- Job: line one edge of a flat tube, so that two metal arms slide in it by hand and carry twist without rattling. Two guides face each other in each exoskeleton frame; 600 a year.
- Datum: centre of the arms' section, at the tube's mid length.
- Arms: 30 mm high, 5 mm thick. Wanted play is 0.1 mm across the edges and 0.04 mm across the thickness.
- Tube: 292 mm long, bore 32.6 mm high with 1.4 mm corner radii. Its rear wall is 3.62 mm behind the datum and its front wall 3.98 mm ahead. A shim lies behind each guide, nominally 0.3 mm and picked from 0.05 to 0.6 mm to leave the edge play in each tube.
- Set screws press from the front, 137 mm from mid length and 10.5 mm above and below centre. Each point is 5.5 mm across and pushes with up to 1,200 N.
- A 10 mm lock pin crosses on the centre line.
- Pushed fully in, an arm starts to bend forward 141.5 mm from mid length, at 35 mm inside radius.
- Sweat and dust; no lubrication.

Hand-set slides need dry, quiet running, so I mill the guide from acetal. It is a U round the arm's edge, as long as the tube. The web is 0.95 mm thick and puts the slot's floor 15.05 mm from centre, which leaves the 0.1 mm of edge play.

The flanges are 1.1 mm thick. They rest on the rear wall and leave 0.36 mm in front, which the set screws take up. Each flange reaches in to 7 mm from centre. That clears the 10 mm lock pin and still puts the whole screw point on plastic, from 7.75 to 13.25 mm. The pressure there is 1,200 / 24 = 50 MPa, high for acetal but below its yield of about 65 MPa.

At 146 mm the arm's bend has come forward by 4.5² / 70 = 0.29 mm. Both mouths therefore flare by 0.5 mm on each flange over the last 5 mm. Flaring both flanges at both ends lets the same piece fit either edge. The edges that face the tube's rounded corners have a 1.5 mm radius, which clears them with every shim. Chamfers of 0.8 mm would be too small at the rear wall: they would foul its corners by 0.03 mm, and by 0.11 mm with the thinnest shim, so the flange would not lie flat. The radius leaves 0.82 mm of plastic round the slot's corners, and 0.45 mm at the very ends of the mouths.

The part in CadQuery (millimetres):

```python
"""Width guide."""

import cadquery as cq

ARM_H = 30
ARM_T = 5
SPINE_HALF = 146
SPINE_H = 35
SPINE_EDGE = 1.2
GUIDE_T, GUIDE_LIP, GUIDE_EDGE_PLAY, GIB_PLAY = 1.1, 7, 0.1, 0.04  # the gib screws set the play across the arm
GUIDE_FLARE_L, GUIDE_FLARE = 5, 0.5  # a guide's mouths lead the arm in, and clear the start of its bend
GUIDE_ROUND = 1.5  # of the edges in the tube's 1.4 mm corners, so that a flange lies flat with any shim
GUIDE_SHIM_T = 0.3

GUIDE_BACK = SPINE_H / 2 - SPINE_EDGE - GUIDE_SHIM_T


def guide_section():
    """A U round an edge of the arms, about the middle of their thickness."""
    web, flange = GUIDE_BACK, slot + GUIDE_T
    return [
        (web, flange),
        (GUIDE_LIP, flange),
        (GUIDE_LIP, slot),
        (floor, slot),
        (floor, -slot),
        (GUIDE_LIP, -slot),
        (GUIDE_LIP, -flange),
        (web, -flange),
    ]


slot, floor = (ARM_T + GIB_PLAY) / 2, (ARM_H + GUIDE_EDGE_PLAY) / 2

part = (
    cq.Workplane("XY")
    .workplane(offset=-SPINE_HALF)
    .polyline(guide_section())
    .close()
    .extrude(2 * SPINE_HALF)
    .edges("|Z and >X")
    .fillet(GUIDE_ROUND)
)

mouth = (
    cq.Workplane("YZ")
    .polyline([
        (slot, SPINE_HALF - GUIDE_FLARE_L),
        (slot + GUIDE_FLARE, SPINE_HALF),
        (-slot - GUIDE_FLARE, SPINE_HALF),
        (-slot, SPINE_HALF - GUIDE_FLARE_L),
    ])
    .close()
    .extrude(floor)
)

result = part.cut(mouth).cut(mouth.mirror("XY"))
```
